Lower half of a small round housing for a satellite receiver with compass, on a drone's mast. 100 a year.

Datum: the centre of its underside; 0° is where the lead leaves.
- Receiver board: 50 mm across, 1.2 mm thick, underside at z = 6. Holes at radius 21 mm, at 60°, 180° and 300°. A shield of 16 × 12 mm, its long side along 0°, hangs 2.4 mm below its middle.
- Upper half: 66 mm across at the joint, z = 8, with a 1.6 mm wall. Its posts stand on the board over the three holes and take 2.2 × 9.5 mm tapping screws from below.
- Mast: a disc 26 mm across, 1.5 mm thick, held by two 2.2 × 6.5 mm screws from below at radius 10.4 mm, at 90° and 240°.
- Lead: a rubber sleeve with a 6.5 mm neck, centred at z = 8.

Dry weather; a hard landing pulls with about 10 N.

I sinter this half in PA12, open side up. The material does not disturb a compass, takes tapping screws, and 100 a year would not pay for a mould.

The shell is 1.6 mm thick and curves up to the joint. A lip 1 mm thick rises 1.5 mm above the shell and centres the upper half with 0.4 mm of play.

Three posts carry the board at z = 6. Their screw heads sink 3.5 mm into the underside, so the 9.5 mm screws reach 5.8 mm into the posts above and clamp the board on the way.

The mast's disc sits in a recess 0.6 mm deep, slightly tapered to lead it in. Two bosses with 1.7 mm pilot holes give its screws 5 mm of hold. They end just below the board and pass the shield with at least 0.6 mm of air.

Half of a round opening at the rim grips the lead's sleeve.

The model, in build123d:

```python
"""Puck base."""

import math
from build123d import *

UP = (Align.CENTER, Align.CENTER, Align.MIN)
CAP_D = 26
CAP_SCREW_R = 10.4
CAP_SCREW_ANGLES = (90, 240)
CAP_PILOT = 0.6
PUCK_R, PUCK_H, PUCK_SEAM, PUCK_FLAT, PUCK_CROWN, PUCK_WALL = 33, 21, 8, 22, 20, 1.6
PUCK_POST_R = 21
PUCK_POST_ANGLES = (60, 180, 300)
PUCK_BOARD_Z = 6
PUCK_SCREW_Z = 3.5
PUCK_OUTLET_D = 6.5


def polar(r, azimuth):
    return r * math.cos(math.radians(azimuth)), r * math.sin(math.radians(azimuth))


def lathe(*profile):
    """A solid of revolution about z, from (radius, height) corners."""
    with BuildPart(mode=Mode.PRIVATE) as solid:
        with BuildSketch(Plane.XZ):
            Polygon(*profile, align=None)
        revolve(axis=Axis.Z)
    return solid.part


CAP_SCREWS = [polar(CAP_SCREW_R, a) for a in CAP_SCREW_ANGLES]  # in the puck's frame


def puck_body(wall=0):
    """The closed puck, or with a wall the room inside it."""
    with BuildPart(mode=Mode.PRIVATE) as body:
        with BuildSketch(Plane.XZ):
            with BuildLine():
                rim = (PUCK_R - wall, PUCK_SEAM)
                Polyline((PUCK_CROWN, PUCK_H - wall), (0, PUCK_H - wall), (0, wall), (PUCK_FLAT, wall))
                Bezier((PUCK_FLAT, wall), (rim[0] - 4, wall), (rim[0], PUCK_SEAM - 5 + wall / 2), rim)
                Bezier(rim, (rim[0], PUCK_SEAM + 6 - wall / 2), (rim[0] - 7 + wall / 2, PUCK_H - wall - 1), (PUCK_CROWN, PUCK_H - wall))
            make_face()
        revolve(axis=Axis.Z)
    return Rot(0, 0, 180) * body.part


PUCK_POSTS = [polar(PUCK_POST_R, a) for a in PUCK_POST_ANGLES]

with BuildPart() as base:
    add(puck_body())
    add(puck_body(PUCK_WALL), mode=Mode.SUBTRACT)
    split(bisect_by=Plane.XY.offset(PUCK_SEAM - 0.2), keep=Keep.BOTTOM)
    lip = PUCK_R - PUCK_WALL - 0.4  # it centres the dome
    add(lathe((lip - 1, PUCK_SEAM - 2.5), (lip + 0.6, PUCK_SEAM - 2.5), (lip + 0.6, PUCK_SEAM - 0.2), (lip, PUCK_SEAM - 0.2), (lip, PUCK_SEAM + 0.8), (lip - 0.3, PUCK_SEAM + 1.3), (lip - 1, PUCK_SEAM + 1.3)))
    with Locations(*[(x, y, 1) for x, y in PUCK_POSTS]):
        Cylinder(3.8, PUCK_BOARD_Z - 1, align=UP)
    with Locations(*PUCK_POSTS):
        Cylinder(2.4, PUCK_SCREW_Z, align=UP, mode=Mode.SUBTRACT)
        Hole(1.3)
    with Locations(*[(x, y, 1) for x, y in CAP_SCREWS]):
        Cylinder(2.4, PUCK_BOARD_Z - 1.1, align=UP)
    with Locations(*CAP_SCREWS):
        Hole(0.85)
    Cone(CAP_D / 2 + 0.45, CAP_D / 2 + 0.15, CAP_PILOT, align=UP, mode=Mode.SUBTRACT)  # the mast cap's seat
    with Locations(Plane.YZ * Pos(0, PUCK_SEAM, PUCK_R - 6)):
        Cylinder(PUCK_OUTLET_D / 2, 8, align=UP, mode=Mode.SUBTRACT)
    with Locations((PUCK_R - 6, 0, PUCK_SEAM)):
        Box(8, PUCK_OUTLET_D, 3, align=(Align.MIN, Align.CENTER, Align.MIN), mode=Mode.SUBTRACT)

result = base.part
```
